A 400 g walking toy slides on hard floors if its plastic paws touch them. Each paw needs a gripping pad, and the same pad should fit all four.

Datum: floor level, under the middle of the paw.
- The paw is two ABS halves that close on the pad from left and right.
- Window in the paw's underside: oval, 17.2 mm wide and 20.2 mm long.
- Groove above the window: 20.2 × 23.2 mm, from 3.3 to 4.7 mm above the floor at the seam, about 0.1 mm narrower top and bottom at the sides.
- When the toy stands, only the pad touches the floor. It looks like a cat's paw from below.
- Load: up to 3.9 N on one paw, with the leg swinging up to 25° either way.
- A child must not be able to pick it out.
- 400,000 a year.

Grip calls for a soft material and the window for a part that holds its shape. A moulded TPE pad gives both, with no glue: the paw's halves trap it.

The body is a 17 × 20 mm oval, 0.1 mm smaller than the window all round. A flange 1.5 mm wide and 1.2 mm thick lies in the groove and has to fold before the pad can come out. The mould's gate sits on this flange, out of sight.

Four round pads, one large and three small, stand 0.9 mm below the oval and make the paw print. They alone touch the floor when the toy stands. Their edges are rounded by 0.7 mm, so they roll as the leg swings and don't catch, until the paw is about 16° forward. From there the oval's own back edge takes the load, and at 25° the large pad hangs 0.5 mm clear of the floor. That edge grips too, but left sharp it could catch, so the oval's lower edge is rounded by 0.3 mm and rolls through the rest of the swing. About 63 mm² stays flat, so 3.9 N presses with only 0.06 MPa.

The pad is hollow from above, which leaves a floor 1.8 mm thick. It is the same left and right, so one mould serves all four paws.

The part in CadQuery (millimetres):

```python
"""Sole."""

import cadquery as cq

SOLE, SOLE_FLANGE, SOLE_LEVELS = (8.5, 10), 1.5, (0.9, 3.4, 4.6)
SOLE_BEANS = ((0, 2.8, 4.4), (0, -7, 2.3), (5.2, -3.9, 2.1), (-5.2, -3.9, 2.1))  # (x, y, radius)


def oval(grow, low, high):
    return cq.Workplane("XY", origin=(0, 0, low)).ellipse(SOLE[0] + grow, SOLE[1] + grow).extrude(high - low)


low, step, top = SOLE_LEVELS
sole = (
    oval(0, low, step)
    .union(oval(SOLE_FLANGE, step, top))
    .cut(oval(-1.8, low + 1.8, top))
    .edges("<Z")
    .fillet(0.3)  # the paw rolls on the oval's back edge when it is far forward
)

beans = cq.Workplane("XY")
for x, y, r in SOLE_BEANS:
    beans = beans.moveTo(x, y).circle(r)
sole = sole.union(beans.extrude(low)).edges("<Z").fillet(0.7)

result = sole
```
